Background: a pump piston in a glider's nose is sealed by a fabric-reinforced rubber diaphragm. This part holds the diaphragm's middle on the piston's face and keeps the sea from getting behind it.

Requirements:
- Diaphragm: 0.8 mm thick, with a 9 mm hole on the axis.
- Piston face: flat to 82 mm across, then rounded where the diaphragm starts to roll; a blind M5 thread on the axis.
- An M5 button-head screw, 10 mm long, holds the part.
- At the end of the stroke a flat cover stands 5.0 mm from the piston's face. It has a 12 mm hole on the axis, which the screw's head may enter.
- The squeeze on the rubber must not depend on how hard the screw is tightened.
- Seawater at 2.0 MPa on the outside.
- 50 a year.

Only 5.0 mm is free in front of the piston, so this is a thin disc: 4.3 mm over all, which leaves 0.7 mm. I turn it from 6061-T6 and hard anodise it for seawater.

It is 80 mm across, just inside the piston's flat, so its rim stays clear of the rolling fabric.

The sealing is done near the screw. A 9 mm boss passes through the diaphragm's hole and seats on the piston, metal to metal. Around it, out to 22 mm across, the face stands 0.15 mm proud of the rest. When the boss is home, that ring squeezes the rubber from 0.8 to 0.65 mm, or 19%, however hard the screw is pulled. Water that passes the screw ends in the blind thread, and the ring stops it from going outward. Beyond the ring the gap is 0.8 mm, so the rest of the rubber is held flat but not crushed.

CAD program (build123d, mm):

```python
"""Diaphragm retainer. Its face toward the sea is z = 0, and its boss meets the piston's face at z = 4.3."""

import math
from itertools import chain
from typing import NamedTuple
from build123d import *

class Arc(NamedTuple):
    """A point of a profile, reached on an arc that turns left if the radius is positive."""
    r: float
    z: float
    radius: float


CLEAR = {2.5: 2.9, 3: 3.4, 4: 4.5, 5: 5.5, 6: 6.6, 8: 9}  # ISO 273 clearance holes
LEAD_IN = 0.5
DIAPHRAGM_T = 0.8
CLAMPED_T = 0.65  # the diaphragm under the sealing ring, squeezed
RETAINER_R, RETAINER_T, RETAINER_BOSS_R, RETAINER_BEAD_R = 40, 3.5, 4.5, 11  # its boss seats on the piston and its bead seals
RETAINER_L = RETAINER_T + DIAPHRAGM_T
RETAINER = [(CLEAR[5] / 2, 0), (RETAINER_R, 0, LEAD_IN), (RETAINER_R, RETAINER_T, LEAD_IN), (RETAINER_BEAD_R + 1, RETAINER_T), (RETAINER_BEAD_R, RETAINER_L - CLAMPED_T),
            (RETAINER_BOSS_R, RETAINER_L - CLAMPED_T), (RETAINER_BOSS_R, RETAINER_L), (CLEAR[5] / 2, RETAINER_L)]
HIGH = (Align.CENTER, Align.CENTER, Align.MAX)


def corners(profile):
    """A closed profile with its chamfers drawn out: a third number on a point is a chamfer."""
    points = []
    for before, point, after in zip(profile[-1:] + profile, profile, profile[1:] + profile[:1]):
        if isinstance(point, Arc) or len(point) == 2:
            points.append(point)
            continue
        for other in (before, after):
            share = point[2] / math.dist(point[:2], other[:2])
            points.append((point[0] + (other[0] - point[0]) * share, point[1] + (other[1] - point[1]) * share))
    return points


def half_section(profile):
    """The sketch of a turned piece, from its points (r, z)."""
    points = corners(profile)
    with BuildSketch(Plane.XZ) as sketch:
        with BuildLine():
            for start, end in zip(points[-1:] + points, points):
                if isinstance(end, Arc):
                    RadiusArc(start[:2], end[:2], -end.radius)
                else:
                    Line(start[:2], end)
        make_face()
    return sketch.sketch


def seats(*patterns):
    """A place at the mouth of each hole, with z pointing out of it."""
    return [Location(Plane(hole.at, z_dir=-Vector(hole.way))) for hole in chain(*patterns)]


def drill(*patterns):
    """Cuts holes into the part that is being built."""
    for hole in chain(*patterns):
        with Locations(*seats([hole])):
            Cylinder(hole.d / 2, hole.depth, align=HIGH, mode=Mode.SUBTRACT)
            if hole.kind in ("tap", "ream") and not hole.through:
                Cylinder(hole.pilot[0] / 2, hole.pilot[1], align=HIGH, mode=Mode.SUBTRACT)
            if hole.sink:
                Cone(0, hole.sink / 2, hole.sink / 2, align=HIGH, mode=Mode.SUBTRACT)


def cut_grooves(grooves):
    """Grooves round z, each by its middle, root radius and width."""
    for z, root, width in grooves:
        revolve(half_section([(root, z - width / 2), (root + 8, z - width / 2), (root + 8, z + width / 2), (root, z + width / 2)]), Axis.Z, mode=Mode.SUBTRACT)


def turned(profile, *patterns, grooves=()):
    """A turned piece with its grooves and holes."""
    with BuildPart() as piece:
        revolve(half_section(profile), Axis.Z)
        cut_grooves(grooves)
        drill(*patterns)
    return piece.part


result = turned(RETAINER)
```
